At both ends of a servo motor's rotor we want a ring that closes off the magnets and offers metal to remove when the rotor is balanced. That makes two a motor and 60,000 a year.

The steel shaft's seat is 24.03 mm across. The magnets stand on a 37 mm core, reach 43 mm across, and end 0.1 short of its face; the ring lies against that face. It must not short the magnets' field from pole to pole. At the front end a 27 mm shoulder of the shaft stands 3 mm from the core's face, and the ring fills that space. Beside the shoulder the seat has a grinding relief, 1.5 wide and 0.25 deep. The front bearing, 42 mm across, is pressed on later and stands 2.5 mm from this ring. The finished rotor is drawn through a stator bore of 44.6 mm.

Top speed is 4500 r/min. The rotor may warm by 80 K, and the ring must not loosen or shift, or the balance is lost.

The ring must be non-magnetic, heavy enough to balance with, and cheap in quantity. Austenitic stainless powder, pressed and sintered, gives that; only the bore is ground.

It is 42 mm across, so it covers most of the magnets' ends yet stays inside their 43 mm and passes the stator with 1.3 a side. At 3 mm thick it fills the space to the shoulder. That also leaves depth for drilling: a flat-bottomed 4 mm hole, 2 deep at 17 mm radius, takes out about 2.9 g mm and leaves 1 mm of ring under it. A common drill won't do, as its point reaches 1.2 deeper and would enter the core. Drilling here spares the magnets and the core. The front ring is drilled before the bearing goes on, which would bar the way.

Stainless grows more than the shaft, by roughly 24 × 6e-6 × 80 = 0.01 mm. The bore is therefore 23.98, a press of 0.05, of which about 0.04 remains hot. At the front the relief and a chamfer leave 3 - 1.5 - 0.3 = 1.2 mm of grip. Even at a low 40 MPa and a friction of 0.1 that holds π × 24 × 1.2 × 40 × 0.1 = 360 N, ample for a ring of 19 g. Only the bore's edges are chamfered, by 0.3, to start the press.

The part in CadQuery (millimetres):

```python
"""Balance ring. Closes the magnets at each end; it is spot-drilled to balance the rotor"""

import cadquery as cq

ROTOR_PRESS = 0.03  # by which the shaft's ground seat is over 24, on the diameter
STAINLESS_PRESS = 0.05  # the ring's press, on the diameter; stainless grows more than the shaft as it warms
PILOT_CHAMFER = 0.3
CORE_SEAT_D = 24
BALANCE_D, BALANCE_T, BALANCE_BORE = 42, 3, CORE_SEAT_D + ROTOR_PRESS - STAINLESS_PRESS

ring = (
    cq.Workplane("XY")
    .circle(BALANCE_D / 2)
    .circle(BALANCE_BORE / 2)
    .extrude(BALANCE_T)
    .edges("%CIRCLE")
    .edges(cq.selectors.RadiusNthSelector(0))
    .chamfer(PILOT_CHAMFER)
)

result = ring
```
